The rear of a robot's turning fork is a sheet housing over two motors. It needs a top that covers them. Positions in mm are from the slew axis, x toward the rear.

- It fits inside the housing's wall of 2.5 mm aluminium 5052, flush with its upper edge. The inner outline has sides at y = ±285, an arc of R417.5 about the axis at the back, tangents from the arc's ends at ±39 degrees, and corners of R37.5.
- Two upright cheeks bound the housing in front. They run from x = 232 to 285 at y = ±211, and outward from there at x = 232.
- Between the cheeks stands a post with a small actuator, at x = 204 to 254. Fitters must reach it from above.
- Cables on a moving slide pass 13 mm below the wall's upper edge.
- It carries no load. 300 a year.

The lid is flat and carries nothing, so it is one laser-cut sheet. It is aluminium 5052, 2.5 thick, the same as the wall, so that the two weld well and take the same paint. This thickness leaves about 10 mm above the moving cables.

Its outer edge follows the wall's inside. The weld then runs along a flush corner and can be dressed smooth before powder coating.

The front edge steps. Between y = ±206 it starts at x = 285, level with the cheeks' rear ends, which leaves the post within reach. Outside that it reaches forward to x = 232 and covers the pockets behind the cheeks, with 5 mm of overlap past each cheek. Two slots, 18 wide and 57 long, run back from the front edge beside these steps. Nothing passes through them, and no need calls for them: they only open the cover. They should be left out before the lid is cut, so that the edge at x = 285 runs straight to y = ±206.

CAD program (CadQuery, mm):

```python
"""Fork lid."""

import math
import cadquery as cq

SIDES = (1, -1)
FORK_W = 575
FORK_R = 420
FORK_CORNER = 40
FORK_ARC = 39
HOUSING_X = 232
SKIN_T = 2.5
LID_X = 285
LID_SLOT = (342, 188, 206)


def polar(radius, degrees):
    return radius * math.cos(math.radians(degrees)), radius * math.sin(math.radians(degrees))


def patch(u, v):
    size = abs(u[1] - u[0]), abs(v[1] - v[0])
    return cq.Workplane("XY").center(sum(u) / 2, sum(v) / 2).rect(*size).extrude(SKIN_T)


def fork_plan(inset, front):
    half, radius = FORK_W / 2 - inset, FORK_R - inset
    cos, sin = polar(1, FORK_ARC)
    corner = (radius - half * sin) / cos

    # Centre of the rounded corner, and the middle and end of its arc
    bend = FORK_CORNER - inset
    x = corner - bend * math.tan(math.radians((90 - FORK_ARC) / 2))
    y = half - bend
    mid_x, mid_y = polar(bend, (90 + FORK_ARC) / 2)
    end_x, end_y = polar(bend, FORK_ARC)

    return (
        cq.Workplane("XY")
        .moveTo(front, -half)
        .lineTo(x, -half)
        .threePointArc((x + mid_x, -y - mid_y), (x + end_x, -y - end_y))
        .lineTo(*polar(radius, -FORK_ARC))
        .threePointArc((radius, 0), polar(radius, FORK_ARC))
        .lineTo(x + end_x, y + end_y)
        .threePointArc((x + mid_x, y + mid_y), (x, half))
        .lineTo(front, half)
        .close()
    )


end, near, far = LID_SLOT
part = fork_plan(SKIN_T, HOUSING_X).extrude(SKIN_T)
part = part.cut(patch((0, LID_X), (-far, far)))
for s in SIDES:
    part = part.cut(patch((0, end), (s * near, s * far)))

result = part
```
